Sixteen thousand a year: pillars that hold the two decks of a small quadcopter 25 mm apart, face to face.

An M3 screw enters each end. From below it reaches 5 mm in, or 8 mm where it also clamps a motor arm; from above, 6 mm. The clamping screw takes about 270 N from the arm at full thrust, on top of its tightening. The lower deck is a plastic laminate with 3.2 mm holes, so mind the pressure on it.

The lower screw is tightened to 0.8 N m while the pillar would otherwise spin. On some pillars a soft mount slides down from above. It grips a 5 mm round and leaves a space 6.5 mm across and 2.2 mm high at the deck. Used outdoors.

The soft mounts want a 5 mm round, while the fitter needs something to hold against 0.8 N m. Turning from 5.5 mm hexagon bar gives both. The bar's flats stay as a foot 2 mm high, and the rest is turned to 5 mm. The foot is 6.35 mm over its corners, so it fits the mount's 6.5 mm space.

The foot also spreads the load. Its bearing face is 5.5 mm across, giving 15.7 mm² round the 3.2 mm hole, against 11.6 mm² for a plain 5 mm end.

Both ends are tapped M3 to 12 mm, which leaves room for the tap's tip beyond the 8 mm screw. The core hole runs right through. About 1 mm of wall remains outside the thread.

The material is aluminium 6061-T6, light and easily turned. Six of the eight are black anodised and two stay bright.

CAD program (build123d, mm):

```python
"""Standoff."""

import math
from build123d import *

STANDOFF_D, STANDOFF_L, STANDOFF_CHAMFER = 5, 25, 0.2
STANDOFF_TAPPED = 12  # to the tap's tip; 10.5 of full thread for the 8 of a screw that also clamps an arm
FOOT_AF, FOOT_H = 5.5, 2  # the standoff's hexagon foot takes a spanner and spreads the screw's pull
M3 = 3
M3_CORE = 2.5

r, flat, corner = STANDOFF_D / 2, FOOT_AF / 2, FOOT_AF / math.sqrt(3)
with BuildPart() as piece:
    with BuildSketch(Plane.XZ):
        Polygon((0, 0), (flat, 0), (corner + 0.1, 0.3), (corner + 0.1, FOOT_H), (r, FOOT_H), (r, STANDOFF_L - STANDOFF_CHAMFER),
                (r - STANDOFF_CHAMFER, STANDOFF_L), (0, STANDOFF_L), align=None)
    revolve(axis=Axis.Z)
    with BuildSketch():
        RegularPolygon(flat, 6, major_radius=False)
    extrude(amount=STANDOFF_L, mode=Mode.INTERSECT)
    with Locations(Plane.XY.offset(STANDOFF_L), Plane.YX):
        Hole(M3 / 2, STANDOFF_TAPPED)
    Hole(M3_CORE / 2)

result = piece.part
```
